- Holds a steel cup of solvent in which an operator dips glue nozzles. The cup is 25.8 mm in diameter and 26 high.
- The cup must lift out with one hand for emptying, and must not tip when a sleeve brushes it.
- The stand sits on a horizontal 1.5 mm stainless sheet. From the cup's axis, the sheet has two 4.5 mm holes at (−10, 14) and (10, −14), reached from below with M4 x 8 screws.
- Solvent and glue drip on it daily.
- One per machine, 150 a year.

A cup this light needs a fixed socket more than it needs weight. I bore a 26 mm seat, 6 mm deep, into a block that is screwed down. With 0.2 mm of play the cup drops in and lifts out freely, and 20 mm of it stands free for the fingers. A 0.5 mm chamfer leads it in.

The block is 48 x 40 x 26 mm with 4 mm corners, milled from 6061 and anodised so that glue wipes off. The seat's floor is 20 mm up.

The screws come from below, so the top has no heads where glue could collect. Their M4 threads are 9 mm deep, and the drill stops about 9 mm short of the seat, so spilt solvent can't leak down through them. Outline and seat are cut from above in one clamping; the underside and its threads take a second.

The model, in build123d:

```python
"""Cleaning stand."""

from functools import cache
from build123d import *

SIDES = (-1, 1)
UP = (0, 0, 1)
DOWN = (0, 0, -1)
PITCH = {3: 0.5, 4: 0.7, 5: 0.8, 6: 1, 8: 1.25, 10: 1.5, 16: 2}
LEAD_IN = 0.5
STAND = (48, 40, 26)
STAND_HOLES = [(10 * s, -14 * s) for s in SIDES]
CUP_BORE = 26
CUP_SEAT = 6


def facing(point, way):
    return Plane(origin=point, z_dir=way).location


def boss(points, way, d, length, mode=Mode.ADD):
    with Locations(*[facing(p, way) for p in points]):
        Cylinder(d / 2, length, align=(Align.CENTER, Align.CENTER, Align.MIN), mode=mode)


def drill(points, way, d, depth):
    boss(points, way, d, depth, Mode.SUBTRACT)


def tap(points, way, m, depth):
    """A blind thread, drilled three pitches deeper."""
    drill(points, way, m, depth)
    drill(points, way, m - PITCH[m], depth + 3 * PITCH[m])


def seat(point, way, d, depth):
    """A bored seat with its lead-in chamfer."""
    drill([point], way, d, depth)
    with Locations(facing(point, way)):
        Cone(d / 2 + LEAD_IN, d / 2, LEAD_IN, align=(Align.CENTER, Align.CENTER, Align.MIN), mode=Mode.SUBTRACT)


@cache
def make_cleaning_stand():
    w, d, h = STAND
    with BuildPart() as stand:
        with BuildSketch():
            RectangleRounded(w, d, 4)
        extrude(amount=h)
        seat((0, 0, h), DOWN, CUP_BORE, CUP_SEAT)
        tap([(x, y, 0) for x, y in STAND_HOLES], UP, 4, 9)
    return stand.part


result = make_cleaning_stand()
```
